Datum: x from the plate's middle, z above the rail.
- Closes the front of a welded pallet-shuttle frame and carries two wheel axles.
- Axle cartridges bolt on outside at x ±363, z 75: flange 98 mm, spigot 60 x 3, M8 screws on a 58 square. Their axes must line up with the frame's far end.
- Each passes in 4.5 kN, acting 56.5 mm outside the flange seat.
- Two 10 mm side plates are welded on behind, inner faces at x ±385, from z 24 to 90. Above that they are notched, and a stop block bridges each notch to the plate, on an M8 screw at x ±372.5, z 169.5.
- Floor pan below at z 24, M6 at x ±120, ±270; deck sheet above at z 185. Two hood pans, 126 wide at x ±283, rest at z 162, M6 at x ±292, ±328.
- Keys must reach M8 screws behind it at x ±226 and ±306, z 66 and 140, and a reducer's at x -96 and -4, z 44 and 136, and x -50, z 90. Dowels pass at x ±226, z 122 and x ±307, z 117.
- In front, on M4: the control panel at x -96 and 132, z 33 and 166; hood props at x ±215, z 33; a laser at x -112, z 41 and 83; a radio at x -144 and -96, z 114.
- Photocell arms, 36 wide at x ±255, rest at z 159, M4 at x ±245, ±265. Five leads pass in 14 mm holes at z 167. An M12 tow eye sits at x 0, z 66.
- Air must pass; fingers must not.
- Moving beams start at x ±425. The tube that ties them runs across 4 mm behind the plate and moves between z 90 and 157.
- 300 a year.

Each cartridge brings 4.5 kN x 56.5 mm = 254 N m into the plate, close to a side plate that backs it up to z 90 and a stop block that ties it above. I use 10 mm S355, which welds well, laser-cut to 836 x 161 mm.

Welding would spoil the line of the axles, so the seats are cut afterwards: spot faces 99 mm across and 1 mm deep. The 60 mm recess goes 3.3 mm below that face for a 3 mm spigot, so only the flange seats. That leaves 5.7 mm of plate behind it, with a 40 mm hole for the axle.

Notches at z 162 take the hood pans, with M6 threads in their floors. The lower edge has four more for the floor. Holes of 11 mm pass the keys to the screws behind, and eight slots let air through. The tie tube moves 14 mm behind the outer face. A slot 8 mm wide would let a fingertip in, and ISO 13857 asks for 20 mm behind it, 6 mm more than there is. So the slots are 6 mm wide at most, for which 10 mm is enough. Behind an open 11 mm hole it asks for 80 mm. Once the screws and dowels are in, every 11 mm hole therefore gets a push-in rubber plug, 12 mm across and 8 mm long. Squeezed to 11 mm, it grows to 9.5 mm long at most, so it stands out on neither face: the tube runs close behind, and the laser sits partly over the hole at x -96, z 44. The tow eye's M12 hole also asks for 80 mm, so it gets such a plug whenever no eye is in it.

The model, in FreeCAD:

```python
"""Front plate, lying flat on its inner face: x is the brief's x, y is the brief's z (height above the rail), and z runs outward."""

import math
import FreeCAD as App
import Part
from FreeCAD import Vector

SIDES = (-1, 1)
CORNERS = [(sx, sy) for sx in SIDES for sy in SIDES]  # left front, left rear, right front, right rear


def square(half, u=0, v=0):
    """The four corners of a square bolt pattern."""
    return [(u + a * half, v + b * half) for a, b in CORNERS]


PITCH = {3: 0.5, 4: 0.7, 5: 0.8, 6: 1, 8: 1.25, 12: 1.75}  # ISO metric coarse
CLEAR = {3: 3.4, 4: 4.5, 5: 5.5, 6: 6.6, 8: 9}  # ISO 273 medium
DRILL_POINT = 140
EDGE = 0.5  # lead-in chamfer
MODULE = 2
DECK = 187
SKIN = 2
BAR_X = 283
OVERTRAVEL = 1  # from each working end of the lift and the wheel change to its steel stop
BAR_WINDOW_X = 255
PAN_W = 126
PAN_Z = 162
PANEL_SCREWS = [(u, v) for u in (-96, 132) for v in (33, 166)]
END_PROPS = [(s * 215, 33) for s in SIDES]
PLATE = 10
FRAME_Z0, FRAME_Z1 = 24, DECK - SKIN
SIDE_X = 385
END_Y = 465
END_HALF = 418
SEAT_DEEP = 1
TOW_EYE = (0, 66)  # M12 in both end plates, behind the panels
FLOOR_TAPS_END = (-270, -120, 120, 270)
HOOD_TAPS = [s * (BAR_X + u) for s in SIDES for u in (9, 45)]
EDGE_TAP_DEEP = 12
CELL_ARM_TAP_DEEP = 8
ACCESS, VENT_W, VENT_Z, VENTS_X = 11, 6, (50, 148), [s * (160 + 16 * k) for s in SIDES for k in range(4)]  # key holes, plugged after assembly, and air slots, 6 wide at most to keep fingers out
AISLE_D = 150
AISLE_X = 363
AISLE_Z = AISLE_D / 2
CARTRIDGE_FACE = 3
CARTRIDGE_PILOT = 60
CARTRIDGE_D = 98
CARTRIDGE_Y = END_Y + PLATE - SEAT_DEEP - CARTRIDGE_FACE
CARTRIDGE_RELIEF = 0.3  # under the spigot and the bearing, so that only the flange seats
CARTRIDGE_SCREWS = square(29)
AXLE_HOLE = 40
AXLE_GEAR_TEETH = 40
AISLE_PINION_TEETH = 30
AISLE_MOTOR_X = -307
AISLE_CENTRES = MODULE * (AXLE_GEAR_TEETH + AISLE_PINION_TEETH) / 2
AISLE_MESH = math.degrees(math.acos((AISLE_MOTOR_X + AISLE_X) / AISLE_CENTRES))
AISLE_MOTOR_Z = AISLE_Z + AISLE_CENTRES * math.sin(math.radians(AISLE_MESH))
TUBE_Z = 141
TUBE_H = 30
STOP_SIZE = 25
STOP_X, STOP_Z = SIDE_X - STOP_SIZE / 2, TUBE_Z + TUBE_H / 2 + OVERTRAVEL + STOP_SIZE / 2
LIFT_X = 250
LIFT_Z = 90
DRIVE_GEAR_TEETH = 40
LIFT_IDLER_TEETH = 50
SHAFT_GEAR_TEETH = 60
OUTER_IDLER_X, DRIVE_CENTRES = LIFT_X - MODULE * (SHAFT_GEAR_TEETH + LIFT_IDLER_TEETH) / 2, MODULE * (DRIVE_GEAR_TEETH + LIFT_IDLER_TEETH) / 2
LIFT_MOTOR_X = DRIVE_CENTRES - OUTER_IDLER_X
JACK_SCREWS = [(u, v) for u in (-57, 23) for v in (66, 140)]
JACK_DOWELS = [(JACK_SCREWS[0][0], 122), (-AISLE_MOTOR_X - BAR_X, AISLE_MOTOR_Z)]
LIFT_REDUCER_SCREWS = square(46)
PHOTOCELL = (36, 20, 12)
CELL_ARM_Z = PAN_Z - 3
CELL_ARM_SCREWS = (-10, 10)
FOOT_REACH = 6
PANEL_LEADS = [(167, 13), (167, 23)]  # z and height of the ways that lead off the panel: to the board, to the battery's switch input
UNITS = {"Laser sensor": (30, 40, 58), "Radio": (36, 44, 60)}  # cased units: size
FRONT_LASER, RADIO = (-112, 62), (-120, 114)
DISPLAY_PORT = (-80, 60)
FRONT_RUN = PANEL_LEADS[0][0]
LASER_RUN, SWITCH_RUN, PANEL_RUN = -158, 99, 121  # x at which three of the leads pass the front plate
GROMMET_HOLE = 14
FRONT_GROMMETS = [(x, FRONT_RUN) for x in (LASER_RUN, RADIO[0], DISPLAY_PORT[0], SWITCH_RUN, PANEL_RUN)]  # x, z


def holes(d, points):
    """Cutters for round holes through the plate."""
    return [Part.makeCylinder(d / 2, PLATE + 2, Vector(x, y, -1)) for x, y in points]


def window(u0, u1, v0, v1, r=0):
    """A cutter between two pairs of lines, with round corners."""
    box = Part.makeBox(abs(u1 - u0), abs(v1 - v0), PLATE + 2, Vector(min(u0, u1), min(v0, v1), -1))
    if r:
        box = box.makeFillet(r, [e for e in box.Edges if e.BoundBox.ZLength > PLATE])
    return box


def tap_drill(d, deep):
    """Diameter and depth of the hole under a blind thread."""
    return round(d - PITCH[d], 2), deep + 3 * PITCH[d]


def tapped(d, deep, places):
    """Cutters for blind threads and their drilled holes with points, each from its place along its direction."""
    core, drilled = tap_drill(d, deep)
    point = core / 2 / math.tan(math.radians(DRILL_POINT / 2))
    cutters = []
    for place, inward in places:
        cutters.append(Part.makeCylinder(d / 2, deep, place, inward))
        cutters.append(Part.makeCylinder(core / 2, drilled, place, inward))
        cutters.append(Part.makeCone(core / 2, 0, point, place + inward * drilled, inward))
    return cutters


def feet(unit):
    """Offsets of a unit's two screws from its middle."""
    return [s * (UNITS[unit][0] / 2 + FOOT_REACH) for s in SIDES]


UNIT_SCREWS = [(FRONT_LASER[0], FRONT_LASER[1] + u) for u in feet("Laser sensor")] + [(RADIO[0] + u, RADIO[1]) for u in feet("Radio")]
JACK_BOLTS = [(s * (BAR_X + u), v) for s in SIDES for u, v in JACK_SCREWS]
JACK_PINS = [(s * (BAR_X + u), v) for s in SIDES for u, v in JACK_DOWELS]
LIFT_REDUCER_BOLTS = [(LIFT_MOTOR_X + u, LIFT_Z + v) for u, v in LIFT_REDUCER_SCREWS]
CELL_ARM_TAPS = [s * BAR_WINDOW_X + u for s in SIDES for u in CELL_ARM_SCREWS]


def edge_places(along, v, way, t=PLATE):
    """Places for threads in the upper (1) or lower (-1) edge of a frame plate."""
    return [(Vector(u, v, t / 2), Vector(0, -way, 0)) for u in along]


plate = Part.makeBox(2 * END_HALF, FRAME_Z1 - FRAME_Z0, PLATE, Vector(-END_HALF, FRAME_Z0, 0))

openings = []
for s in SIDES:
    openings.append(window(s * (BAR_X - PAN_W / 2 - 2), s * (BAR_X + PAN_W / 2 + 2), PAN_Z, FRAME_Z1 + 20, 3))
    openings.append(window(s * BAR_WINDOW_X - PHOTOCELL[0] / 2 - 1, s * BAR_WINDOW_X + PHOTOCELL[0] / 2 + 1, CELL_ARM_Z, FRAME_Z1))
    openings += holes(AXLE_HOLE, [(s * AISLE_X, AISLE_Z)])
    openings += holes(8, [(s * AISLE_X + u, AISLE_Z + v) for u, v in CARTRIDGE_SCREWS])
    openings += holes(CLEAR[8], [(s * STOP_X, STOP_Z)])
for x in VENTS_X:
    openings.append(window(x - VENT_W / 2, x + VENT_W / 2, *VENT_Z, 2))
openings += holes(4, PANEL_SCREWS + END_PROPS + UNIT_SCREWS)  # M4 threads for the standoffs and the units behind the panel
openings += holes(12, [TOW_EYE])
openings += holes(GROMMET_HOLE, FRONT_GROMMETS)
openings += holes(ACCESS, JACK_BOLTS + JACK_PINS + LIFT_REDUCER_BOLTS + [(LIFT_MOTOR_X, LIFT_Z)])
plate = plate.cut(openings)

for s in SIDES:
    pilot = Part.makeCylinder(CARTRIDGE_PILOT / 2, PLATE, Vector(s * AISLE_X, AISLE_Z, CARTRIDGE_Y - CARTRIDGE_RELIEF - END_Y))
    plate = plate.cut(pilot)
    # spot faces, which aim the cartridges
    spot_face = Part.makeCylinder(CARTRIDGE_D / 2 + EDGE, SEAT_DEEP, Vector(s * AISLE_X, AISLE_Z, PLATE - SEAT_DEEP))
    plate = plate.cut(spot_face)

plate = plate.cut(tapped(6, EDGE_TAP_DEEP, edge_places(FLOOR_TAPS_END, FRAME_Z0, -1) + edge_places(HOOD_TAPS, PAN_Z, 1)))
plate = plate.cut(tapped(4, CELL_ARM_TAP_DEEP, edge_places(CELL_ARM_TAPS, CELL_ARM_Z, 1)))

result = plate.removeSplitter()
Part.show(result)
```
